The sealing face of a vacuum foot that lifts oily, smooth sheet metal. The datum is the underside of its aluminium disc, at the centre.

- Disc: a rim 210 mm across up to 5 mm, then 196 mm across up to 8 mm, where its bare top begins. The seal must stay on it for life.
- Four screw heads, 10 mm across on 11 mm washers, stand 5 mm below the datum on a 44 mm circle, at 45 degrees and every 90 degrees. They must stay reachable and never touch the sheet.
- An air port, 9.7 mm across, opens 58 mm out at -64 degrees.
- At -60 kPa it holds at least 1,962 N.
- It seals on a 1 degree slope and on strips 280 mm wide.
- Sheet 1 mm thick must not be left dished.
- Temperature is 5 to 40 °C; 1,500 a year, plus spares.

Oil calls for nitrile. It is pressed and cured onto the primed disc, wrapping the rim with 3 mm of rubber above and below, so no ring or screws are needed.

The lip is 250 mm across, which leaves room to aim on a 280 mm strip. The cavity's roof is 218 mm across; that circle alone gives 37,300 mm² × 0.06 = 2,240 N.

Five ring ribs and a centre button support thin sheet. The widest gap between them is 23 mm, where a 1 mm sheet sees about 0.06 × 23² / 2 = 16 MPa. The ribs' feet lie 7 mm above the lip's edge, so the lip can follow a slope of 7 / 250, or 1.6 degrees. Twelve channels, 5 mm wide, carry air across the rings.

The skin is open round the screws, 15 mm across, and round the port, 12.5 mm. There the mould shuts on bare metal. The screw heads end 2 mm above the ribs' feet.

The part in build123d (millimetres):

```python
"""Pad. Nitrile pad, vulcanised round the disc's rim and across its underside.

Heights are from the lip's edge, which lies 14 mm below the datum, the disc's underside.
"""

from math import cos, radians, sin
from build123d import *

LIP_D, LIP_EDGE, LIP_LAND = 250, 1.2, 1.5
SHOULDER_D, SHOULDER_Z, SHOULDER_R = 224, 22, 0.8
FLARE_D, FLARE_Z, FLARE_R = 225, 13.5, 4
SKIN, CAVITY_D, CAVITY_R = 3, 218, 3  # rubber under the disc
RIB_Z, RIB_W, RIB_DRAFT = 7, 4, 0.5  # the lip gives this far before the ribs land
RIB_FIRST, RIB_PITCH, RIBS, BUTTON_D = 33, 17, 5, 16  # rings that keep thin sheet flat
CHANNELS, CHANNEL_W = 12, 5  # air ways across the rings
SCREW_WELL_D, PORT_WELL_D = 15, 12.5  # openings in the skin, wide enough for the mould to shut on the disc round each hole
DISC_D = 196
STEP_H = 3
DISC_T = 11
RIM_D, RIM_T = 210, 5  # rim buried in the rubber
PORT_R, PORT_ANGLE = 58, -64
BOLT_CIRCLE, BOLTS, BOLT_START = 44, 4, 45
DISC_TOP = SHOULDER_Z + STEP_H
DISC_Z = DISC_TOP - DISC_T
ROOF_Z = DISC_Z - SKIN


def polar(r, angle):
    return r * cos(radians(angle)), r * sin(radians(angle))


PORT_XY = polar(PORT_R, PORT_ANGLE)
BOLT_XY = [polar(BOLT_CIRCLE / 2, BOLT_START + 360 / BOLTS * k) for k in range(BOLTS)]
UP = (Align.CENTER, Align.CENTER, Align.MIN)


def corners(sketch, *points):
    """The sketch's vertices at these points."""
    return [sketch.vertices().sort_by_distance((*p, 0))[0] for p in points]


def pad_outline():
    """Half section of the rubber with the disc's room left full."""
    lip, shoulder = LIP_D / 2, SHOULDER_D / 2
    with BuildSketch(mode=Mode.PRIVATE) as outline:
        Polygon((0, ROOF_Z), (CAVITY_D / 2, ROOF_Z), (lip - LIP_LAND, 0), (lip, 0), (lip, LIP_EDGE),
                (FLARE_D / 2, FLARE_Z), (shoulder, SHOULDER_Z), (0, SHOULDER_Z), align=None)
        fillet(corners(outline, (shoulder, SHOULDER_Z)), SHOULDER_R)
        fillet(corners(outline, (FLARE_D / 2, FLARE_Z)), FLARE_R)
        fillet(corners(outline, (CAVITY_D / 2, ROOF_Z)), CAVITY_R)
    return outline.sketch


with BuildPart() as pad:
    with BuildSketch(Plane.XZ):  # support ribs
        with Locations(*[(RIB_FIRST + RIB_PITCH * k, RIB_Z) for k in range(RIBS)]):
            Polygon((-RIB_W / 2, 0), (RIB_W / 2, 0), (RIB_W / 2 + RIB_DRAFT, ROOF_Z - RIB_Z), (-RIB_W / 2 - RIB_DRAFT, ROOF_Z - RIB_Z), align=None)
    revolve(axis=Axis.Z)
    with PolarLocations(RIB_FIRST / 2, CHANNELS):
        Box(LIP_D / 2, CHANNEL_W, 2 * ROOF_Z, align=(Align.MIN, Align.CENTER, Align.MIN), mode=Mode.SUBTRACT)
    with Locations((0, 0, RIB_Z)):
        Cone(BUTTON_D / 2, BUTTON_D / 2 + RIB_DRAFT, ROOF_Z - RIB_Z, align=UP)
    with BuildSketch(Plane.XZ):
        add(pad_outline())
        with Locations((0, DISC_Z)):
            Rectangle(DISC_D / 2, DISC_T, align=Align.MIN, mode=Mode.SUBTRACT)
            Rectangle(RIM_D / 2, RIM_T, align=Align.MIN, mode=Mode.SUBTRACT)
    revolve(axis=Axis.Z)
    with BuildSketch():
        with Locations(*BOLT_XY):
            Circle(SCREW_WELL_D / 2)
        with Locations(PORT_XY):
            Circle(PORT_WELL_D / 2)
    extrude(amount=DISC_Z, mode=Mode.SUBTRACT)

result = pad.part
```
